A power-supply cage hangs in its server's front frame by a bracket on each side. Measure from the cage's mouth (x = 0, rear negative), its mid-plane (y = 0) and its underside (z = 0).

- Cage side: flat at y = -42, with two M3 threaded collars, 3.8 mm across and 0.8 mm proud, at x -9, z 20.75 and 61.25
- Screws: countersunk M3, 2 mm long, head 0.55 deep; they must end flush
- Server frame: M3 screws at y -47.9, z 5.25 and 76.75, on the plane x = 0
- Frame limits: y = -51, z from 0 to 82
- The other side of the cage is the mirror image
- Load: 100 N on a module's handle, 20.6 mm off the middle, puts about 72 N forward on the nearer bracket
- 40,000 a year, both sides together

Screw and collar share the bracket's thickness: 0.55 mm of head plus 0.8 mm of collar is 1.35 mm. So I take 1.5 mm galvanised steel; 1.2 mm would let them collide.

The shape is a plain angle from a progressive die. One flange, 13 mm long, lies on the cage, and the other reaches out to the frame's limit. All screw holes sit symmetrically about mid-height, z = 41, so one part turned over serves the other side and one die makes both.

The 72 N acts 5.2 mm from the frame's screws, which gives 370 N mm. Over the 77.5 mm of bend left beside a small window the section modulus is 29 mm³, so the stress is only 13 MPa. The outer corners are rounded to 1 mm for handling. Two 4.5 mm holes are added in the side flange.

The model, in CadQuery:

```python
"""Ear. The near ear; turned over, it is the far one."""

import math

import cadquery as cq

EAR_T = 1.5
SINK_D, SINK_HOLE, SINK_DEPTH = 5.1, 4, 0.55  # countersink for an undercut M3 head
CAGE_W = 84
EAR_SPAN, EAR_H, EAR_L = 102, 82, 13
EAR_HOLE_D, EAR_HOLE_Y, EAR_HOLE_PITCH = 3.2, 47.9, 71.5
EAR_SCREW_X, EAR_SCREW_PITCH = -9, 40.5
EAR_SPARE_D, EAR_SPARE_Z, EAR_NOTCH = 4.5, (38.7, 48.3), 4.5

SINK_ANGLE = 2 * math.degrees(math.atan((SINK_D - SINK_HOLE) / 2 / SINK_DEPTH))

wall = -CAGE_W / 2
inside = wall - EAR_T
bend = 1.3 * EAR_T + EAR_T / 2  # outer radius of the bend

ear = (
    cq.Workplane("XY")
    .moveTo(-EAR_L, wall)
    .lineTo(-bend, wall)
    .tangentArcPoint((0, wall - bend), relative=False)
    .lineTo(0, -EAR_SPAN / 2)
    .lineTo(-EAR_T, -EAR_SPAN / 2)
    .lineTo(-EAR_T, wall - bend)
    .tangentArcPoint((-bend, inside), relative=False)
    .lineTo(-EAR_L, inside)
    .close()
    .extrude(EAR_H)
    .edges("(|X and <Y) or (|Y and <X)")
    .fillet(1)
)

ear = (
    ear.copyWorkplane(cq.Workplane("YZ", origin=(0, -EAR_HOLE_Y, EAR_H / 2)))
    .rarray(1, EAR_HOLE_PITCH, 1, 2)
    .hole(EAR_HOLE_D)
)
notch = (
    cq.Workplane("XY")
    .box(3, 4.5, EAR_NOTCH, centered=(False, False, True))
    .translate((-3, wall - 4.5, EAR_H / 2))
)
ear = ear.cut(notch)

ear = (
    ear.copyWorkplane(cq.Workplane("XZ", origin=(0, inside, 0)))
    .pushPoints([(EAR_SCREW_X + 0.5, z) for z in EAR_SPARE_Z])
    .hole(EAR_SPARE_D)
)
ear = (
    ear.copyWorkplane(cq.Workplane("XZ", origin=(0, inside, 0)))
    .pushPoints([(EAR_SCREW_X, (EAR_H + k * EAR_SCREW_PITCH) / 2) for k in (-1, 1)])
    .cskHole(SINK_HOLE, SINK_D, SINK_ANGLE)
)

result = ear
```
